Strips of plastic cling to the 120 mm spacers between a shredder's cutters, and at each spacer a fixed piece has to peel them off and let them fall. Measured from the shaft's axis, the side wall's inner face stands at 111 mm, with 11 mm holes for M10 screws 13 mm below and 93 mm above the axis, and a rail 20 mm high and 10 mm deep, centred 62 mm below it and welded only between the pieces; the space beside or between the 210 mm cutters is at least 31.5 mm wide and ends 120 mm above and below the axis. The hooks rise on the wall's side, and one that jams waste against the piece pushes with 3,330 Nm / 0.105 m = 31.7 kN, upward or, in reverse, downward; 19 pieces a machine make 2,280 a year.

Strips come up from below, so the finger starts almost under the shaft and follows the spacer round at a radius of 61.5 mm, 1.5 mm clear of it. Its underside drops 25 mm toward the wall. It meets the path of the hook tips at about 54 degrees, so strips slide outward and down instead of wedging. The top slopes toward the hooks and leads waste to them.

It is cut from 25 mm wear plate of 450 HB, which leaves at least 3.25 mm on each side.

A notch 20.4 mm high sits on the rail and takes the jam: 31,700 / (25 x 10) = 127 MPa. Its 0.4 mm of play is less than the 1 mm in the wall's holes, so the rail is loaded before the screws, which mainly hold the finger against the wall. Back, notch and both M10 threads are machined in one set-up, so that they agree with each other.

The part in CadQuery (millimetres):

```python
"""Finger. Strips a spacer: the origin is on the shaft, the wall toward +X; up is +Y, along which the heights named Z are laid."""

import cadquery as cq

UPPER_H = 120
INNER_Y = 195
FINGER_SCREW_Z = (-13, 93)
FINGER_T, FINGER_GAP, FINGER_THREAD_L = 25, 1.5, 21
FINGER_SHOULDER, FINGER_NOSE, FINGER_TOE, FINGER_HEEL_Z = (70, 100), (36, 56), (5, -65), -90
FINGER_RAIL, FINGER_RAIL_Z = (586, 20, 10), -62
NOTCH_W, NOTCH_DEPTH, NOTCH_R = FINGER_RAIL[1] + 0.4, FINGER_RAIL[2] + 2, 2  # by which a finger sits on the rail
CENTRES = 168
SHAFT_Y = CENTRES / 2
SPACER_D = 120
COARSE_PITCH = {4: 0.7, 5: 0.8, 6: 1, 8: 1.25, 10: 1.5, 12: 1.75, 16: 2, 20: 2.5}
TAP_DRILL = {4: 3.3, 6: 5, 8: 6.8, 10: 8.5, 12: 10.2, 16: 14}


def blind_thread(thread, depth):
    """What a blind tapped hole takes away below z = 0: the thread, and the core hole three pitches deeper."""
    core, core_depth = TAP_DRILL[thread], depth + 3 * COARSE_PITCH[thread]
    return (
        cq.Workplane("XZ")
        .polyline([
            (0, 0),
            (thread / 2, 0),
            (thread / 2, -depth),
            (core / 2, -depth),
            (core / 2, -core_depth),
            (0, -core_depth - 0.3 * core),
        ])
        .close()
        .revolve(360, (0, 0, 0), (0, 1, 0))
    )


back, nose = INNER_Y - SHAFT_Y, SPACER_D / 2 + FINGER_GAP

spacer = cq.Workplane("XY").circle(nose).extrude(FINGER_T / 2, both=True)
notch = (
    cq.Workplane("XY")
    .box(2 * NOTCH_DEPTH, NOTCH_W, FINGER_T)
    .edges("|Z")
    .fillet(NOTCH_R)
    .translate((back, FINGER_RAIL_Z, 0))
)

result = (
    cq.Workplane("XY")
    .polyline([
        (back, FINGER_HEEL_Z),
        (back, UPPER_H),
        FINGER_SHOULDER,
        FINGER_NOSE,
        (FINGER_NOSE[0], 0),
        (FINGER_TOE[0], 0),
        FINGER_TOE,
    ])
    .close()
    .extrude(FINGER_T / 2, both=True)
    .cut(spacer)
    .cut(notch)
)

screw_hole = blind_thread(10, FINGER_THREAD_L).rotate((0, 0, 0), (0, 1, 0), 90)
for z in FINGER_SCREW_Z:
    result = result.cut(screw_hole.translate((back, z, 0)))
```
